A height-adjustable carriage needs a body that hangs on a lifting nut and carries a 95 kg welding gun and a 30 kg guard; 25 are made a year for indoor use. From the lifting screw's axis, four upright 35 mm rods with M12 end threads stand on top at ±165 mm across and ±66 mm fore and aft, the nut has a 38 mm body, a flange below the carriage and six M6 screws on a 50 mm circle, and the gun's hanger fits underneath, 157 mm to the rear, by six M10 screws and two 8 mm dowels on a 125 mm circle. The guard's two rails lie against the sides at ±236.5 mm with M6 screws 78 mm ahead and 87 and 252 mm behind, a roof sheet takes M5 screws at 0 and ±180 mm, 270 mm behind, two earth lugs need M6 threads, and there is room from 114 mm ahead to 300 mm behind.

Every neighbour meets this part from above, from below or at its sides, so one flat plate does the job. The gun's offset makes 95 × 9.81 × 0.157 = 146 N m. Across 473 mm of 15 mm plate that is only 8 MPa before holes. The thickness comes from the sides instead: an M6 thread in the edge keeps 4.5 mm of steel above and below it.

The plate is laser-cut S235, drilled in a jig. The four rod seats are milled in one set-up, because their positions decide whether the rods slide freely. They are 5 mm deep, which locates the rods and leaves 10 mm under the M12 screws.

The plate rests on the nut's flange, so the weight presses the joint together and the six M6 screws only hold it in place. The hanger's dowel holes are reamed through both pieces.

The model, in CadQuery:

```python
"""Carrier. Hangs on the spindle's nut, is guided by the rods, and carries gun and guard.

The origin lies on the underside, 38 mm ahead of the axis of the spindle, which is the lifting screw; y points to the rear.
"""

import math
import cadquery as cq

CARRIER_EARTHS = [(55, 264), (-120, -50)]
SPINDLE_Y = 38
ROD_D, ROD_X, ROD_PITCH = 35, 165, 132
CARRIER_T = 15
CARRIER_HALF = 236.5
CARRIER_FRONT = -72
CARRIER_BACK = 322
ROD_SEAT = 5
NUT_D = 38
NUT_CIRCLE = 50
HANGER_Y = 195
ROBOT_CIRCLE = 125
HANGING_RAIL_SCREW_YS = (-40, 125, 290)
ROOF_SCREWS = [(x, 308) for x in (-180, 0, 180)]
PITCH = {3: 0.5, 4: 0.7, 5: 0.8, 6: 1, 8: 1.25, 10: 1.5, 12: 1.75, 16: 2}
CLEARANCE = {3: 3.4, 4: 4.5, 5: 5.5, 6: 6.6, 8: 9, 10: 11, 12: 13.5}
LEAD_IN = 0.5


def tapped(size, depth):
    """Cutter for a blind thread of that depth into the right side, drilled three pitches deeper."""
    core = round(size - PITCH[size] + 0.01, 1)
    drilled = depth + 3 * PITCH[size]
    tip = drilled + core / 2 / math.tan(math.radians(59))
    steps = [(0, 0), (0, size / 2), (depth, size / 2), (depth, core / 2), (drilled, core / 2), (tip, 0)]
    return (
        cq.Workplane("XY")
        .polyline([(CARRIER_HALF - d, r) for d, r in steps])
        .close()
        .revolve(360, (0, 0, 0), (1, 0, 0))
    )


spindle, hanger = (0, SPINDLE_Y, CARRIER_T), (0, HANGER_Y, CARRIER_T)
seat = ROD_D + 0.05

# plate
part = (
    cq.Workplane("XY")
    .center(0, (CARRIER_FRONT + CARRIER_BACK) / 2)
    .rect(2 * CARRIER_HALF, CARRIER_BACK - CARRIER_FRONT)
    .extrude(CARRIER_T)
    .edges("|Z")
    .fillet(5)
)

# rod seats with their lead-in
part = (
    part.faces(">Z")
    .workplane(origin=spindle)
    .rarray(2 * ROD_X, ROD_PITCH, 2, 2)
    .cboreHole(CLEARANCE[12], seat, ROD_SEAT)
    .faces(">Z")
    .edges(cq.selectors.RadiusNthSelector(-1))
    .chamfer(LEAD_IN)
)

# spindle nut
part = part.faces(">Z").workplane(origin=spindle).hole(NUT_D + 0.5)
part = part.faces(">Z").workplane(origin=spindle).polarArray(NUT_CIRCLE / 2, 0, 360, 6).hole(6)

# hanger: screws and reamed fitting holes
part = part.faces(">Z").workplane(origin=hanger).polarArray(ROBOT_CIRCLE / 2, 0, 360, 6).hole(CLEARANCE[10])
part = (
    part.faces(">Z")
    .workplane(origin=hanger)
    .polarArray(ROBOT_CIRCLE / 2, 75, 360, 2)
    .cskHole(8, 8 + 2 * LEAD_IN, 90)
)

# roof screws and earths
part = part.faces(">Z").workplane(origin=(0, 0, CARRIER_T)).pushPoints(ROOF_SCREWS).hole(5)
part = part.faces(">Z").workplane(origin=(0, 0, CARRIER_T)).pushPoints(CARRIER_EARTHS).hole(6)

# hanging rail screws in both sides
for y in HANGING_RAIL_SCREW_YS:
    screw = tapped(6, 18).translate((0, y, CARRIER_T / 2))
    part = part.cut(screw).cut(screw.mirror("YZ"))

result = part
```
